- Joins one end of a turning welding frame to its spindle hub. One at each end; 200 a year.
- Datum: the turning axis, y and z across it.
- Hub: flat face 204 mm across, M16 threads every 30° on a 170 mm circle starting at y, 12 mm dowel holes at y ±62. A centring pilot with a 25 mm shank must be pressed in on the axis.
- Frame: two lugs, 15 mm thick, are welded on at z ±72. Screw heads must be reached between them.
- An 8 mm gauge pin enters at z −170 to find the zero position.
- Torque up to 3 kN m, plus half of 300 kg of work and the frame's weight.
- Carries welding current; spatter.

The plate has to weld to the lugs and bolt to the hub, so it is mild steel, 20 mm thick and laser cut. The holes that locate something are reamed in a jig: 25 mm for the pilot, 12 mm for one dowel and 8 mm for the gauge pin.

Of the hub's twelve threads I use the four at y ±74, z ±42.5. Of the two at z 0, one would lie 3 mm from the plate's flat edge and the other would crowd the dowel; the rest lie under or beyond the lugs. A 24 mm screw head at 42.5 mm ends at 54.5 mm, 10 mm short of the lug. At 3 kN m each screw position carries 3,000 / (4 × 0.085) = 8.8 kN sideways, which the clamped joint holds by friction.

The gauge pin at 170 mm sets the size: a radius of 210 mm leaves 36 mm of plate outside it. One side is cut flat at 97 mm from the axis.

CAD program (CadQuery, mm):

```python
"""Faceplate. x and y here are the brief's y and z; z runs along the turning axis."""

import math
import cadquery as cq

CLEAR = {3: 3.4, 4: 4.5, 5: 5.5, 6: 6.6, 8: 9, 10: 11, 12: 13.5, 16: 17.5}
ZERO_PIN = 8  # each axis has a pair of reamed seats that a gauge pin or bridge enters at its zero only
MIDDLE = [(0, 0)]


def polar(radius, angle, centre=(0, 0)):
    return (centre[0] + radius * math.cos(math.radians(angle)), centre[1] + radius * math.sin(math.radians(angle)))


def ring(circle, count, start=0, centre=(0, 0)):
    return [polar(circle / 2, start + 360 * k / count, centre) for k in range(count)]


def grid(us, vs):
    return [(u, v) for u in us for v in vs]


OUTPUT_SCREWS = ring(170, 12)
FRAME_DOWELS, TABLE_ZERO = grid((-62, 62), (0,)), [(0, -170)]
FACEPLATE_RADIUS, FACEPLATE_CHORD, FACEPLATE_THICK = 210, 97, 20
FACEPLATE_SCREWS = [p for p in OUTPUT_SCREWS if 1 < abs(p[1]) < 50]  # between the lugs

half_chord = math.sqrt(FACEPLATE_RADIUS**2 - FACEPLATE_CHORD**2)

result = (
    cq.Workplane("XY")
    .moveTo(-FACEPLATE_CHORD, -half_chord)
    .threePointArc((FACEPLATE_RADIUS, 0), (-FACEPLATE_CHORD, half_chord))
    .close()
    .extrude(FACEPLATE_THICK)
    .faces(">Z")
    .workplane(origin=(0, 0, FACEPLATE_THICK))
    .pushPoints(FACEPLATE_SCREWS)
    .hole(CLEAR[16])
    .pushPoints(MIDDLE)
    .hole(25)
    .pushPoints(FRAME_DOWELS[1:])
    .hole(12)
    .pushPoints(TABLE_ZERO)
    .hole(ZERO_PIN)
)
```
